Up to ten cables run lengthwise through each hull of a survey boat, between a sealed entry in the main bulkhead and the stern. They need a support they can be tied to.

- Datum: the main bulkhead's aft face. Two 4 mm aluminium frames stand 700 and 1,300 aft of it. Their inboard strips offer flat edges in one vertical plane.
- The entry has ten lanes, one above another, 22 apart. Cables should keep those lanes.
- The cables are up to 14 mm thick and weigh about 2 kg a metre together.
- Ties no more than 600 apart, each cable released on its own.
- Damp, salty air and constant vibration.
- Port and starboard hulls mirror each other; 24 trays a year.

The cables lie one above another, so the tray is a flat plate on edge: 3 mm 5052-H32, 1,310 long and 250 high. On edge it is stiff against their weight without a fold. It is welded to the two frames and to the bulkhead, and reaches 10 mm past the aft frame.

The weld to the bulkhead is there because the fore end lies 696 mm beyond the nearest frame. Left free, a 3 mm plate that long swings sideways at about 5 Hz, and slower with cables on it, so vibration would knock it against the bulkhead and tire the weld at the frame. Two 40 mm runs on the outboard face, at top and bottom, hold it. Their leg is 3 mm at most, as the entry's frame begins 4 mm from the plate, and they are laid before that frame is fitted.

Tie stations lie 450 and 970 from the bulkhead, 520 apart. Each has eleven slots, 22 apart in height, so every one of the ten lanes has a slot above and below it. A tie passes through both and holds one cable alone. The slots are 22 x 7, which leaves 15 mm of plate between them and 11.5 at the edges.

All slots come with the laser-cut outline. Being flat, the same piece serves the other hull when turned over.

The part in FreeCAD (millimetres):

```python
"""Cable tray, as it stands in the port hull.

x runs forward from the transom, y to port and z up; the main bulkhead's aft face is at x = 2100.
"""

import FreeCAD as App
import Part
from FreeCAD import Vector

CABIN_T = 3
INNER_Y = 290
FRAME_X = (800, 1400, 2600, 3150, 4100)
BULKHEAD_X = (2100, 3700)
FRAME_DEPTH = 60
TRAY_Y, TRAY_Z, TRAY_H = INNER_Y + FRAME_DEPTH / 2 + CABIN_T, 1100, 250
TRAY_X = (FRAME_X[0] - 10, BULKHEAD_X[0])  # the fore end butts against the main bulkhead, and is welded to it


def slot(x, z, length, width):
    """A slot along x, cut right through the tray's thickness."""
    r = width / 2
    h = length / 2 - r
    y = TRAY_Y + 1
    a, b = Vector(x - h, y, z - r), Vector(x + h, y, z - r)
    c, d = Vector(x + h, y, z + r), Vector(x - h, y, z + r)
    edges = [
        Part.LineSegment(a, b).toShape(),
        Part.Arc(b, Vector(x + h + r, y, z), c).toShape(),
        Part.LineSegment(c, d).toShape(),
        Part.Arc(d, Vector(x - h - r, y, z), a).toShape(),
    ]
    return Part.Face(Part.Wire(edges)).extrude(Vector(0, -CABIN_T - 2, 0))


def tie_slots(name):
    """Two slots beside each lane of a tie station."""
    x, lanes, pitch = STATIONS[name]
    return [slot(x, TRAY_Z + (k - lanes / 2) * pitch, 22, 7) for k in range(lanes + 1)]


def cable_tray(xs, *stations):
    tray = Part.makeBox(xs[1] - xs[0], CABIN_T, TRAY_H, Vector(xs[0], TRAY_Y - CABIN_T, TRAY_Z - TRAY_H / 2))
    return tray.cut([s for name in stations for s in tie_slots(name)])


# x, lanes and pitch of each tie station
STATIONS = {"Port aft tie": (1130, 10, 22), "Port middle tie": (1650, 10, 22)}

result = cable_tray(TRAY_X, "Port aft tie", "Port middle tie")
Part.show(result)
```
